- **Purpose:** close the top of a robot's camera head against rain, and carry a circuit board underneath.
- **Datum:** centre of the housing's top edge; z up, y forward.
- **Housing:** 118 x 196 mm outside, corner radius 8. Its mouth is milled to 107.2 x 189.2 with corners cut off by 12 mm at 45° and rounded to 4, 2.5 deep. M4 threads lie at (±51, ±90).
- **Seal:** a 3 mm foam frame on the rim, to be pressed to exactly 2.
- **Board:** on 8 mm M3 spacers at x ±37.5, y 37.5 and 84.5.
- **Gears below:** a large one reaches z -3.5 within x -47 to 15, y -69 to -7; its pinion reaches z -2.5 within x -21 to -11, y -76 to -67.
- **Height:** no more than 15 mm above the rim.
- **Load:** a 165 N push by hand.
- **Quantity:** 100 a year, used outdoors.

Foam alone would let the screws decide the squeeze. Four pads, 2 mm high round the screw holes, therefore stand metal to metal on the rim and fix the gap.

The cap is milled from 6061 plate, then tumbled and anodised black; at 100 a year a casting pattern gains little. A register enters the housing's mouth by 2 mm with 0.1 mm play a side, so the cap finds its place before any screw goes in.

Over the board the plate is 11 mm thick, enough for blind M3 threads 7 mm deep that open no path for rain. Over the pinion the register's underside would leave only 0.5 mm. A 90 x 104 mm pocket, 7 mm deep, gives the gears room and takes out about 175 g. Only the large gear's edge passes beyond it, with 1.5 mm to spare. The pocket leaves a 4 mm roof. The M4 heads are countersunk flush.

The screw holes pierce the cap inside the foam, and a countersunk head on bare metal is not watertight. Fitted dry, it lets rain creep down the shank and between pad and rim into the head. Each screw therefore goes in with silicone flange sealant all round the cone under its head, and with fresh sealant whenever the cap has been off.

The part in FreeCAD (millimetres):

```python
"""Head cap. z is the height above the ground: the housing's top edge, the brief's datum, lies at z = 488."""

import math
import FreeCAD as App
import Part
from FreeCAD import Vector

PITCH = {2.5: 0.45, 3: 0.5, 4: 0.7, 5: 0.8, 6: 1, 8: 1.25}  # ISO metric coarse
CORE = {2.5: 2.05, 3: 2.5, 4: 3.3, 5: 4.2, 6: 5}  # tap drills
CLEAR = {2.5: 2.9, 3: 3.4, 4: 4.5, 5: 5.5, 6: 6.6, 8: 8.4}  # clearance holes
SINK = 2.24  # ISO 10642 head diameter over thread diameter
LEAD_IN = 0.5
FOAM_GAP = 2
BOARD_EDGE = 4.5
HEAD, HEAD_R = (118, 196), 8
HOUSING_Z = (344, 488)
CAP_TOP = 497
CAP_STEP = (2, 492)
CAP_CHAMFER = 1
SIDE_WALL, END_WALL, GUSSET, GUSSET_R, LIP = 6, 4, 12, 4, 2
REGISTER = 0.6
REGISTER_PLAY = 0.1
CAP_PAD = 7
HEAD_CEILING = HOUSING_Z[1] - LIP
CAP_Z = HOUSING_Z[1] + FOAM_GAP
HEAD_SCREWS = [(x * (HEAD[0] / 2 - HEAD_R), y * (HEAD[1] / 2 - HEAD_R)) for x in (-1, 1) for y in (-1, 1)]
CAP_POCKET = (90, 104, 7)
CAP_POCKET_Y = -32
HEAD_BOARD, HEAD_BOARD_Y = (84, 56), 61
UP, DOWN = Vector(0, 0, 1), Vector(0, 0, -1)


def corners(w, h, x=0, y=0):
    return [(x + i * w / 2, y + j * h / 2) for i in (-1, 1) for j in (-1, 1)]


def upright_edges(shape):
    return [e for e in shape.Edges if e.BoundBox.ZLength > 0.1]


def edges_at(shape, z):
    return [e for e in shape.Edges if abs(e.CenterOfMass.z - z) < 0.001]


def drilled(points, z, d, depth, direction):
    return [Part.makeCylinder(d / 2, depth, Vector(x, y, z), direction) for x, y in points]


def tapped(points, z, size, depth, direction):
    """Blind threads; the core hole runs two pitches deeper."""
    return (drilled(points, z, size, depth, direction)
            + drilled(points, z, CORE[size], depth + 2 * PITCH[size], direction))


def countersunk(points, z, size, depth):
    sinks = [Part.makeCone(SINK * size / 2, CLEAR[size] / 2, (SINK * size - CLEAR[size]) / 2, Vector(x, y, z), DOWN)
             for x, y in points]
    return drilled(points, z, CLEAR[size], depth, DOWN) + sinks


def slab(y, z, w, h, r, depth):
    """A rounded rectangle, extruded upwards from z."""
    box = Part.makeBox(w, h, depth, Vector(-w / 2, y - h / 2, z))
    return box.makeFillet(r, upright_edges(box))


def board_holes(size, x=0, y=0):
    return corners(size[0] - 2 * BOARD_EDGE, size[1] - 2 * BOARD_EDGE, x, y)


def head_room(z, height, play):
    """The inside of the housing, with a gusset for the screws in each corner."""
    x = HEAD[0] / 2 - SIDE_WALL - play
    y = HEAD[1] / 2 - END_WALL - play
    points = [(x, GUSSET - y), (x, y - GUSSET), (x - GUSSET, y), (GUSSET - x, y),
              (-x, y - GUSSET), (-x, GUSSET - y), (GUSSET - x, -y), (x - GUSSET, -y)]
    outline = Part.makePolygon([Vector(px, py, z) for px, py in points + points[:1]])
    room = Part.Face(outline).extrude(Vector(0, 0, height))
    return room.makeFillet(GUSSET_R, upright_edges(room))


def cap_pads(z, height):
    """Round the screws, and joined to the lip."""
    pads = []
    for x, y in HEAD_SCREWS:
        outer = Vector(x, y, z)
        inner = Vector(x - math.copysign(4, x), y - math.copysign(4, y), z)
        along = (outer - inner).normalize() * (CAP_PAD / 2)
        side = Vector(-along.y, along.x, 0)
        outline = Part.Wire([
            Part.LineSegment(inner - side, outer - side).toShape(),
            Part.Arc(outer - side, outer + along, outer + side).toShape(),
            Part.LineSegment(outer + side, inner + side).toShape(),
            Part.Arc(inner + side, inner - along, inner - side).toShape(),
        ])
        pads.append(Part.Face(outline).extrude(Vector(0, 0, height)))
    return pads


CAP_THREAD = 7


def make_head_cap():
    flange = slab(0, CAP_Z, *HEAD, HEAD_R, CAP_STEP[1] - CAP_Z)
    top = slab(0, CAP_Z, *(size - 2 * CAP_STEP[0] for size in HEAD), HEAD_R - CAP_STEP[0], CAP_TOP - CAP_Z)
    top = top.makeChamfer(CAP_CHAMFER, edges_at(top, CAP_TOP))
    lip = head_room(HEAD_CEILING, CAP_Z - HEAD_CEILING, REGISTER_PLAY - REGISTER)
    lip = lip.makeChamfer(LEAD_IN, edges_at(lip, HEAD_CEILING))
    cap = flange.multiFuse([top, lip] + cap_pads(HOUSING_Z[1], FOAM_GAP)).removeSplitter()

    cap = cap.cut(slab(CAP_POCKET_Y, HEAD_CEILING, *CAP_POCKET[:2], 10, CAP_POCKET[2]))
    holes = countersunk(HEAD_SCREWS, CAP_TOP, 4, CAP_TOP - HOUSING_Z[1])  # silicone flange sealant under each head keeps rain out
    holes += tapped(board_holes(HEAD_BOARD, 0, HEAD_BOARD_Y), HEAD_CEILING, 3, CAP_THREAD, UP)
    for hole in holes:
        cap = cap.cut(hole)
    return cap.removeSplitter()


result = make_head_cap()
Part.show(result)
```
